Two of these go in each honing guide, so 12,000 a year. They are turned by finger to clamp a blade, at up to 0.5 N m, which pulls 360 N in the stud.

Take the top of the nylon washer as datum, z up along the stud. The washer is 10 mm across and lies in a recess 10.8 mm wide; the surface round the recess is at z = 5.7. The M5 stud comes up through the washer. Its tip stands at z = 17.7 with the clamp shut and drops to z = 5.7 with it fully open, and the nut must still hold then. Hands will be wet and oily, with grit about.

The stud's tip travels 12 mm, so one thread has to serve both ends of that travel. The nut is tapped M5 right through its 18.7 mm height. Shut, the stud stays just below the top; open, it still has about 5 mm of thread in the neck.

The neck is 9.5 mm across, to enter the recess, and 9.3 mm long, which lifts the head 3.6 mm clear of the surrounding surface for the fingertips. The head is 16 mm across: 0.5 N m then takes about 31 N from each of two fingers. A diamond knurl 0.25 mm deep gives grip when wet, and the top is a low dome.

I turn it from 303 stainless bar, which cuts cleanly and doesn't rust. Knurl, neck and thread come in the first chucking; the dome and the countersink at its top follow in a collet. A 5.4 mm lead at the bottom helps the stud start.

The model, in FreeCAD:

```python
"""Clamp nut."""

import math
import FreeCAD as App
import Part
from FreeCAD import Vector

HEAD_D, HEAD_KNURL, HEAD_DOME = 16, 6.2, 3.2
KNURL_PITCH, KNURL_DEEP, KNURL_ANGLE = 1.2, 0.25, 30
NUT_NECK_D, NUT_NECK_L, NUT_SINK_D = 9.5, 9.3, 5.8
NUT_BORE_D = 5
NUT_LEAD_D = 5.4
NUT_H = NUT_NECK_L + HEAD_KNURL + HEAD_DOME


def tan(degrees):
    return math.tan(math.radians(degrees))


def dome_radius(d, rise):
    return (d * d / 4 + rise * rise) / (2 * rise)


def head(neck_d, neck_l, d, knurl, rise):
    """Neck, band and dome, from the bearing face up."""
    rim = neck_l + knurl
    radius = dome_radius(d, rise)
    half = math.asin(d / 2 / radius) / 2
    middle = Vector(radius * math.sin(half), 0, rim + rise - radius + radius * math.cos(half))
    top = Vector(0, 0, rim + rise)
    sides = Part.makePolygon([
        top,
        Vector(0, 0, 0),
        Vector(neck_d / 2, 0, 0),
        Vector(neck_d / 2, 0, neck_l),
        Vector(d / 2 - 0.5, 0, neck_l),
        Vector(d / 2, 0, neck_l + 0.5),
        Vector(d / 2, 0, rim),
    ])
    dome = Part.Arc(Vector(d / 2, 0, rim), middle, top).toShape()
    profile = Part.Wire(sides.Edges + [dome])
    return Part.Face(profile).revolve(Vector(0, 0, 0), Vector(0, 0, 1), 360)


def knurl(r, start, end):
    """The raised diamonds of a knurled band."""
    count = round(2 * math.pi * r / KNURL_PITCH)
    rows = round(2 * (end - start) * tan(KNURL_ANGLE) / KNURL_PITCH)
    step = (end - start) / rows

    def outline(x, size):
        wide, long = size * math.pi * (r - KNURL_DEEP) / count, size * step
        return Part.makePolygon([
            Vector(x, wide, 0),
            Vector(x, 0, long),
            Vector(x, -wide, 0),
            Vector(x, 0, -long),
            Vector(x, wide, 0),
        ])

    diamond = Part.makeLoft([outline(r - KNURL_DEEP - 0.05, 0.94), outline(r, 0.2)], True, True)
    return [
        diamond.rotated(Vector(0, 0, 0), Vector(0, 0, 1), (k + row / 2) * 360 / count)
        .translated(Vector(0, 0, start + row * step))
        for row in range(1, rows)
        for k in range(count)
    ]


# The head, turned down to the root of the knurl
nut = head(NUT_NECK_D, NUT_NECK_L, HEAD_D, HEAD_KNURL, HEAD_DOME).common(
    Part.makeCylinder(HEAD_D / 2 - KNURL_DEEP, NUT_H + 1)
)

# Countersunk bore with a lead-in at the bearing face
bore = Part.makeCylinder(NUT_BORE_D / 2, NUT_H + 1)
sink = Part.makeCone(0, NUT_SINK_D / 2, NUT_SINK_D / 2, Vector(0, 0, NUT_H - NUT_SINK_D / 2))
lead = Part.makeCone(NUT_LEAD_D / 2, 0, NUT_LEAD_D / 2)
nut = nut.cut(bore).cut(sink).cut(lead)

result = nut.multiFuse(knurl(HEAD_D / 2, NUT_NECK_L + 0.5, NUT_NECK_L + HEAD_KNURL))
Part.show(result)
```
